A magnetic piston must stop softly, yet at a repeatable height, just before its poles hit a thin metal face. Your part is that stop.

Take the floor of its seat as datum, z towards the oncoming piston. The seat is a metal recess 34.5 mm across and 1.5 mm deep, with a 26.5 mm bore going on below the floor. The piston's 25.5 mm front passes through and can wander 0.2 mm sideways. Its collar, 31.1 mm across the flat, should first touch at z 1.5. From there the poles have only 0.6 mm left. At z 1.65 a fixed metal rim with a 33.1 mm opening covers the edge of the seat.

Load: 618 N steady, arriving at up to 0.5 m/s. On the way back, air must get between collar and stop at once. -10 to +70 °C; 1,500 a year.

The stop has to be soft enough for the blow and stiff enough to protect a 0.6 mm gap. TPU of 95 Shore A, injection moulded as a plain ring 1.5 mm thick, does both.

The collar meets it between 26.7 and 31.1 mm diameter, about 178 mm² after the slits. 618 / 178 = 3.5 MPa, and with a modulus near 45 MPa that squeezes it by 3.5/45 x 1.5 = 0.12 mm. Even at less than half that stiffness the poles stay clear.

In the tight seat the 27 mm bore closes to about 26.7 mm. That leaves 0.6 mm round the piston's front, and still 0.4 mm when the piston wanders. Outside, the ring is 34.8 mm, tight by 0.3 mm, so it stays in the seat during assembly; the metal rim then traps it. Four slits, 2.5 mm wide and 0.6 mm deep, in the face that the collar meets let air spread under it for the return.

CAD program (FreeCAD, mm):

```python
"""Front damper."""

import FreeCAD as App
import Part
from FreeCAD import Vector

FRONT_SEAT_D, FRONT_DAMPER_BORE, FRONT_DAMPER_T = 34.5, 27, 1.5
DAMPER_GRIP = 0.3  # tight in its seat by this much on diameter; the metal rim then traps it there
SLITS, SLIT_W, SLIT_DEPTH = 4, 2.5, 0.6
outer_d = FRONT_SEAT_D + DAMPER_GRIP
bore_d = FRONT_DAMPER_BORE
thickness = FRONT_DAMPER_T

ring = Part.makeCylinder(outer_d / 2, thickness)
ring = ring.cut(Part.makeCylinder(bore_d / 2, thickness))

slit_l = outer_d - bore_d
slit = Part.makeBox(
    slit_l, SLIT_W, SLIT_DEPTH,
    Vector((outer_d + bore_d) / 4 - slit_l / 2, -SLIT_W / 2, thickness - SLIT_DEPTH),
)
slits = [
    slit.rotated(Vector(0, 0, 0), Vector(0, 0, 1), 180 / SLITS + i * 360 / SLITS)
    for i in range(SLITS)
]
ring = ring.cut(slits)

result = ring
Part.show(result)
```
